The door of our laboratory fridge is locked by a steel tongue that swings down into its top edge. The door is filled with liquid foam, so the tongue needs a clean pocket there. That pocket is your part. The door can be turned over to hang on the other side, so each end gets one: 4,000 a year.

Measure from the lock's axis, which lies 33 above the door's edge. The tongue is 20 wide and 3 thick, has its corners rounded to a radius of 6, and reaches 45 from the axis. It swings a quarter turn, from level, pointing to the door's middle, to straight down. The door's edge is 0.8 sheet with a slot of 47 x 6 for it. The slot's middle lies 11 from the axis, towards the door's middle, and in the tongue's plane. Your part sits against the inside of that sheet.

The glass begins 63 below the door's edge. The tongue mustn't touch the pocket when the door is properly shut.

This is a small closed dish, since any gap in its floor or walls would let foam into the tongue's way. At 4,000 a year it suits injection moulding, in ABS.

The rim is 50 x 9 outside and its hollow 47 x 6, so the mouth matches the slot and a 1.5 rim lies flat behind the sheet. The tongue's rounded corners sweep a radius of √(39² + 4²) + 6 = 45.2. At the door's edge the swinging tongue so reaches √(45.2² - 33²) = 31 from the lock's axis; the mouth extends to 34.5. On the other side it extends 12.5, against 10 for the tongue.

The tongue drops 45 - 33 = 12 into the door. The hollow's floor lies 15.3 below the door's edge, which leaves about 3 under the tip.

All walls are 1.5 thick and have 2 degrees of draft, so the part leaves its mould straight, without slides. The draft narrows the hollow to about 5 at its floor, but the 3 mm tongue still has 1.1 on each side at its tip. The floor's edges are rounded.

Nothing on the dish itself holds it to the sheet or seals its rim, and liquid foam creeps under a rim that merely lies there. So before the door is filled, a plug through the slot centres the dish, which is then hot-glued to the sheet with an unbroken 3 mm bead round the outside of its rim. There the glue stays out of the tongue's way. The plug is drawn when the glue is hard.

CAD program (CadQuery, mm):

```python
"""Lock keeper, mouth up. The origin is the middle of the floor's underside: 11 from the lock's axis, towards the door's middle, and 49.8 below it. The rim is hot-glued to the door's sheet all round before the door is filled."""

import cadquery as cq

KEEPER_DISH = (50, 9, 16, 1.5)


def tub(w, l, h, inset=0):
    """The outside of a moulded tray, w by l at its rim, with 2 degrees of draft; with an inset, its hollow."""
    r = min(8, 0.4 * l) - inset
    rim = cq.Sketch().rect(w - 2 * inset, l - 2 * inset).vertices().fillet(r)
    return (
        cq.Workplane("XY", origin=(0, 0, h))
        .placeSketch(rim)
        .extrude(-(h - inset), taper=2)
        .faces("<Z")
        .edges()
        .fillet(min(3, 0.28 * l) - inset)
    )


def dish(w, l, h, wall):
    return tub(w, l, h).cut(tub(w, l, h, wall))


result = dish(*KEEPER_DISH)
```
